We need the front end of a 1/32 target drone, 300 a year. It is joined to the fuselage, and the joint is then filled, sanded and painted over.

- Outline fixed by the subject: 42.5 mm long, from 11.1 mm across at the joint to a round tip.
- Datum: centre of the flat joint face, x forward.
- A locating key stands 3.8 mm out of the fuselage. It is round, 5.8 mm across at the joint and 5.2 mm at its end, with a flat on top that falls from 1.5 to 1.2 mm above the axis.
- The nose must fit one way up, because its access hatch belongs on the right.
- Panel lines must be visible from 30 cm.
- It hangs free from the joint under its own weight, about 0.03 N, indoors.

The joint face is the only outer surface that nobody will see, so the resin print stands on it with the tip up. Support marks then vanish in the glue line.

The socket copies the key with 0.1 mm a side and is 4.0 mm deep. The 0.2 mm beyond the key's end takes surplus glue and lets the rims close first. Its flat roof allows only one position. About 2.5 mm of wall remains round it at the joint, behind a 0.3 mm lead-in.

The rest is solid. At 3 g, hollowing gains little and would need a drain hole.

Panel lines are 0.2 mm wide, 2.3 arc minutes from 30 cm, and 0.15 mm deep. The first ring lies 4 mm ahead of the joint, which leaves a plain band for sanding. Eight fastener marks, a second ring near the tip and the hinged hatch complete the skin.

CAD program (CadQuery, mm):

```python
"""Nose."""

import math
import cadquery as cq

GAP = 0.1  # glue line on each side of the key: 0.2 in all, a push fit for prints
END_ROOM = 0.2  # beyond the tip of the key, so that it does not bottom before the joint is closed
LEAD_IN = 0.3  # chamfer at the socket's mouth
STEP = 0.1  # how far a feature is let into, or stands back from, the one that carries it
LINE_W, LINE_DEPTH, HATCH_R = 0.2, 0.15, 0.5  # panel lines
FASTENER_D, RIVET_PROUD = 0.45, 0.15
KNUCKLE_D = 0.5
THROUGH = 30  # reach of a cut that goes right through
BODY_R = 5.55
NOSE_PROFILE = ((0, BODY_R), (8, 5.35), (16.5, 5), (27, 4.15), (34, 3.2), (38, 2.4), (40.5, 1.65), (41.8, 1.05), (42.5, 0))  # x, radius
NOSE_SEAMS = (4, 34)
NOSE_FASTENER_X, NOSE_FASTENERS = 4.9, 8
NOSE_HATCH, NOSE_HATCH_AT, NOSE_LATCH_Z, NOSE_HINGE_L = (3.2, 2.7), (10.5, -1.9), -2.7, 2.2  # on the right
KEY_L, KEY_D, KEY_FLAT, KEY_TAPER = 7.6, 5.8, 1.5, 0.3  # round, with one flat on top, so that the nose fits one way up
SOCKET_DEPTH = KEY_L / 2 + END_ROOM
SIDES = (1, -1)


def between(rows, x):
    """The row of a table at x."""
    for a, b in zip(rows, rows[1:]):
        if min(a[0], b[0]) <= x <= max(a[0], b[0]):
            return [p + (q - p) * (x - a[0]) / (b[0] - a[0]) for p, q in zip(a, b)]
    raise ValueError(f"{x} lies outside the table")


def rod(a, b, d):
    a, b = cq.Vector(a), cq.Vector(b)
    return cq.Solid.makeCylinder(d / 2, (b - a).Length, a, b - a)


def hatch_block(grow, radius):
    return (
        cq.Workplane("XZ")
        .center(*NOSE_HATCH_AT)
        .rect(NOSE_HATCH[0] + grow, NOSE_HATCH[1] + grow)
        .extrude(THROUGH)
        .edges("|Y")
        .fillet(radius)
    )


def radial(x, degrees):
    """A fastener's hole, square to the drone's axis, so many degrees from the top."""
    return (
        cq.Workplane("XY", origin=(x, 0, BODY_R / 2))
        .circle(FASTENER_D / 2)
        .extrude(BODY_R)
        .rotate((0, 0, 0), (1, 0, 0), degrees)
    )


def across_skin(profile, x, offset):
    """The other coordinate of a point just under a round skin."""
    return math.sqrt((between(profile, x)[1] - STEP) ** 2 - offset**2)


def spindle(profile, grow=0.0):
    """A smooth body of revolution about x, with a round tip."""
    points = [(x, -r - grow) if r else (x + grow, 0) for x, r in profile]
    start = (points[1][0] - points[0][0], points[1][1] - points[0][1])
    return (
        cq.Workplane("XZ")
        .spline(points, tangents=[start, (0, 1)])
        .lineTo(0, 0)
        .close()
        .revolve(360, (0, 0), (1, 0))
    )


def key_taper(x):
    return -KEY_TAPER * abs(x) / (KEY_L / 2)


def key_shape(rows):
    """A round plug along x with a flat on top; each row gives x and how far it stands out from the key's middle section."""
    first, last = rows[0][0], rows[-1][0]
    plug = (
        cq.Workplane("XZ")
        .polyline([(first, 0), *[(x, KEY_D / 2 + grow) for x, grow in rows], (last, 0)])
        .close()
        .revolve(360, (0, 0), (1, 0))
    )
    flat = (
        cq.Workplane("XZ")
        .polyline([(first, KEY_D), *[(x, KEY_FLAT + grow) for x, grow in rows], (last, KEY_D)])
        .close()
        .extrude(KEY_D, both=True)
    )
    return plug.cut(flat)


def key_socket(way):
    """Half of the key's room, with its lead-in; it is deeper than the key reaches, to take the glue."""
    return key_shape([(0, GAP + LEAD_IN), *[(way * x, GAP + key_taper(x)) for x in (LEAD_IN, SOCKET_DEPTH)]])


hinge_z = NOSE_HATCH_AT[1] + NOSE_HATCH[1] / 2

# panel lines, fasteners and hatch
lines = cq.Workplane("XY").pushPoints([(x, 0) for x in NOSE_SEAMS]).box(LINE_W, THROUGH, THROUGH)
for k in range(NOSE_FASTENERS):
    lines = lines.union(radial(NOSE_FASTENER_X, k * 360 / NOSE_FASTENERS))
lines = lines.union(hatch_block(LINE_W, HATCH_R + LINE_W).cut(hatch_block(-LINE_W, HATCH_R)))
lines = lines.cut(spindle(NOSE_PROFILE, -LINE_DEPTH))
nose = spindle(NOSE_PROFILE).cut(lines)

ends = [NOSE_HATCH_AT[0] + s * NOSE_HINGE_L / 2 for s in SIDES]  # the hatch's hinge
nose = nose.union(rod(*[(x, -across_skin(NOSE_PROFILE, x, hinge_z), hinge_z) for x in ends], KNUCKLE_D))
latch = cq.Vector(NOSE_HATCH_AT[0], -across_skin(NOSE_PROFILE, NOSE_HATCH_AT[0], NOSE_LATCH_Z), NOSE_LATCH_Z)
nose = nose.union(rod(latch, latch + cq.Vector(0, latch.y, latch.z).normalized() * (STEP + RIVET_PROUD), FASTENER_D))
nose = nose.cut(key_socket(1))

result = nose
```
